Datum: crossing of the axes; x right, y rear, z up.
- Job: tilts about x in a dental mill and carries a disc ring that turns about y.
- Ring: swing radius 59 mm; lugs reach y ±73.
- Front: two 8 x 19 x 6 bearings on y. The inner one has a 22 x 1.5 flange on the inside face; a 1.5 mm spring lies between them; the outer ends at y −88.
- Left: one such flanged bearing on x, flange outside, at x −91.5.
- Rear: a drive bolts to y 88 with four M3 on a 46 mm circle. Seal 37 x 4 at y 77.3 to 81.3; nearer the ring, the shaft is 34.6 mm across.
- Right: shaft end 31 mm across with a flat 8 above the axis, reaching x 81, then a 16.94 mm nose to x 76; two vertical M3 screws at x 85.5, y ±10.
- Fixed 5 mm stop pin, 28 mm behind x, tip at x 86; stops at ±22°.
- Also at the rear: 4 mm dowels at x 28 and 70, z 0, and M3 at x −27 and 79, z −10, for the drive's mount; M2.5 at x −24, z 0, for its home sensor; a 35 mm port at x −58, z 0.
- Also at the left: a spring post, M4, at y −38, z 0.
- Below: a key reaches the rear drive's clamp screw at x 8.5, y 85.3. An under plate then covers the hole, held by M3 at x ±83, y 80 and M2.5 at x ±85, y −50.
- Room: x −100 to 92.
- Loads: 30 N cutting, 9 N·m stall per axis. 40 °C, abrasive dust.
- 1,000 a year.

Three bearing seats and two drive faces must stay true to each other, so I mill the frame in one piece from 6061-T6 plate. A casting would need the same boring.

- It measures 180 x 176 x 42 mm. The 152 mm opening clears the lugs by 3 mm.
- The front wall is 12 mm: 4.5 mm of the flanged bearing, 1.5 mm of spring, 6 mm of the outer bearing.
- Seats are 18.97 to 18.98 mm. The smallest bearing, 18.991 mm, keeps 0.011 mm of grip, less 0.004 mm at 40 °C.
- A 9 mm deep socket takes the flatted shaft end, and a 17 mm bore centres its nose. At 9 N·m its screws, 20 mm apart, see 450 N each.
- The stop track is 5.8 mm wide and 5 mm deep, so the pin stands 1 mm off its floor.
- The seal's bore opens to 38 mm for the first 6 mm. That leaves 2 mm of metal above and below.
- The opening's corners have a 28 mm radius, which suits a large cutter.

The part in CadQuery (millimetres):

```python
"""Frame."""

import math
import cadquery as cq

CLEAR = {2.5: 2.9, 3: 3.4, 4: 4.5}
SINK_D, SINK_H = 6, 3.3  # counterbore for M3
PRESS = 0.02
DOWEL_D = 4
DOWEL_HOLE = 8
TAPPED = {2.5: 7.5, 3: 7, 4: 11}  # usual depth of a blind tapped hole
DATUM_D, DATUM_H = 10, 4.5
TILT_STOP = 22
STOP_R = 28
STOP_D = 5
TRACK_W, TRACK_H = 5.8, 5  # its track in the frame
TRACK_ARC = TILT_STOP - math.degrees((TRACK_W - STOP_D) / 2 / STOP_R)
FRAME_X, FRAME_Y, FRAME_Z, FRAME_R = 90, 88, 21, 38  # half sizes
INSIDE, INSIDE_R, FRAME_EDGE, CHIN = 76, 28, 1, 5
PORT_X, PORT_D = -58, 35
FRAME_DATUMS = [(-83, 0), (83, 0), (-83, 81)]
LOCK_X = 85.5
LOCK_Y = 10
SOCKET_Y, SOCKET_Z, SOCKET_H, SOCKET_R = 18, (-17, 8), 9, 4  # takes the trunnion's flat
POST_Y = -38
UNDER_SCREWS, UNDER_TIP, UNDER_W = [(-83, 80), (83, 80)], -55, 10
UNDER_ENDS = [(side * (FRAME_X - UNDER_W / 2), UNDER_TIP + UNDER_W / 2) for side in (-1, 1)]  # screwed flush
BEARING_D = 19
BEARING_FIT = 0.03
LEAD = 0.5  # lead-in to the seal's seat
PILOT_D = 35
REDUCER_TAPPED = 10
REDUCER_BOLTS = [
    (46 / 2 * math.cos(math.radians(a)), 46 / 2 * math.sin(math.radians(a))) for a in (45, 135, 225, 315)
]
CLAMP_X = 8.5
CLAMP_Z = -12.7
KEY_HOLE = 3.8
SEAL_D = 37
SEAL_Z = (-20.7, -16.7)
SEAL_WAY_D, SEAL_WAY_H = SEAL_D + 2 * LEAD, 6  # in the frame, so that the seal passes the key hole untouched
NOSE_D = 17
EYE_SCREW = 24
MOUNT_T = 10
MOUNT_DOWELS = [(-28, 0), (-70, 0)]
MOUNT_BOLTS = [(27, -10), (-79, -10)]
A_FACE = FRAME_Y + MOUNT_T


def holes(plane, points, d, depth):
    """Holes into a plane, against its normal; along it if depth is negative."""
    return plane.pushPoints(points).circle(d / 2).extrude(-depth)


def across_x(x):
    return cq.Workplane("YZ", origin=(x, 0, 0))


def across_y(y):
    """The plane at y, seen from the front."""
    return cq.Workplane("XZ", origin=(0, y, 0))


def level(z):
    return cq.Workplane("XY", origin=(0, 0, z))


def frame_opening():
    return cq.Workplane("XY").box(2 * INSIDE, 2 * INSIDE, 2 * FRAME_Z).edges("|Z").fillet(INSIDE_R)


def track():
    def at(radius, angle):
        return radius * math.cos(math.radians(angle)), radius * math.sin(math.radians(angle))

    inner, outer = STOP_R - TRACK_W / 2, STOP_R + TRACK_W / 2
    return (
        across_x(FRAME_X)
        .moveTo(*at(outer, -TRACK_ARC))
        .threePointArc((outer, 0), at(outer, TRACK_ARC))
        .tangentArcPoint(at(inner, TRACK_ARC), relative=False)
        .threePointArc((inner, 0), at(inner, -TRACK_ARC))
        .tangentArcPoint(at(outer, -TRACK_ARC), relative=False)
        .close()
        .extrude(-TRACK_H)
    )


top, right, left = level(FRAME_Z), across_x(FRAME_X), across_x(-FRAME_X)
under = level(-FRAME_Z)
rear = cq.Workplane(cq.Plane((0, FRAME_Y, 0), (-1, 0, 0), (0, 1, 0)))

frame = (
    cq.Workplane("XY")
    .box(2 * FRAME_X, 2 * FRAME_Y, 2 * FRAME_Z)
    .edges("|Z and <Y")
    .fillet(FRAME_R)
    .faces(">Z")
    .edges()
    .chamfer(FRAME_EDGE / 2)
    .cut(frame_opening())
)
frame = (
    frame.faces(">Z")
    .edges(
        cq.selectors.BoxSelector(
            (-INSIDE - 1, -INSIDE - 1, FRAME_Z - 1), (INSIDE + 1, INSIDE + 1, FRAME_Z + 1), boundingbox=True
        )
    )
    .chamfer(FRAME_EDGE)
)
chin = cq.Workplane("YZ", origin=(0, -FRAME_Y, -FRAME_Z)).polygon(4, 2 * CHIN).extrude(FRAME_X, both=True)
socket = (
    right.moveTo(0, sum(SOCKET_Z) / 2)
    .rect(2 * SOCKET_Y, SOCKET_Z[1] - SOCKET_Z[0])
    .extrude(-SOCKET_H)
    .edges("|X")
    .fillet(SOCKET_R)
)
frame = (
    frame.cut(chin)
    .cut(holes(top, FRAME_DATUMS, DATUM_D, DATUM_H))
    .cut(holes(across_y(-FRAME_Y), [(0, 0)], BEARING_D - BEARING_FIT, FRAME_Y - INSIDE))
    .cut(holes(left, [(0, 0)], BEARING_D - BEARING_FIT, INSIDE - FRAME_X))
    .cut(holes(left, [(POST_Y, 0)], 4, -TAPPED[4]))
    .cut(holes(right, [(0, 0)], NOSE_D, FRAME_X - INSIDE))
    .cut(socket)
    .cut(track())
)
frame = (
    frame.copyWorkplane(level(FRAME_Z))
    .pushPoints([(LOCK_X, -LOCK_Y), (LOCK_X, LOCK_Y)])
    .cboreHole(CLEAR[3], SINK_D, SINK_H, FRAME_Z)
)
seal_lead = cq.Solid.makeCone(
    SEAL_WAY_D / 2, SEAL_D / 2, LEAD, pnt=cq.Vector(0, FRAME_Y - SEAL_WAY_H, 0), dir=cq.Vector(0, -1, 0)
)
frame = (
    frame.cut(holes(rear, [(0, 0)], PILOT_D, FRAME_Y - INSIDE))
    .cut(holes(rear, [(0, 0)], SEAL_D, -MOUNT_T - SEAL_Z[0]))
    .cut(holes(rear, [(0, 0)], SEAL_WAY_D, SEAL_WAY_H))
    .cut(cq.Workplane(obj=seal_lead))
    .cut(holes(under, [(CLAMP_X, A_FACE + CLAMP_Z)], KEY_HOLE, -FRAME_Z))  # to the clamp screw; the under plate shuts it
    .cut(holes(rear, [(-PORT_X, 0)], PORT_D, FRAME_Y - INSIDE + INSIDE_R))
    .cut(holes(rear, REDUCER_BOLTS + MOUNT_BOLTS, 3, REDUCER_TAPPED))
    .cut(holes(rear, [(EYE_SCREW, 0)], 2.5, TAPPED[2.5]))
    .cut(holes(rear, MOUNT_DOWELS, DOWEL_D - PRESS, DOWEL_HOLE))
    .cut(holes(under, UNDER_SCREWS, 3, -TAPPED[3]))
    .cut(holes(under, UNDER_ENDS, 2.5, -TAPPED[2.5]))
)

result = frame
```
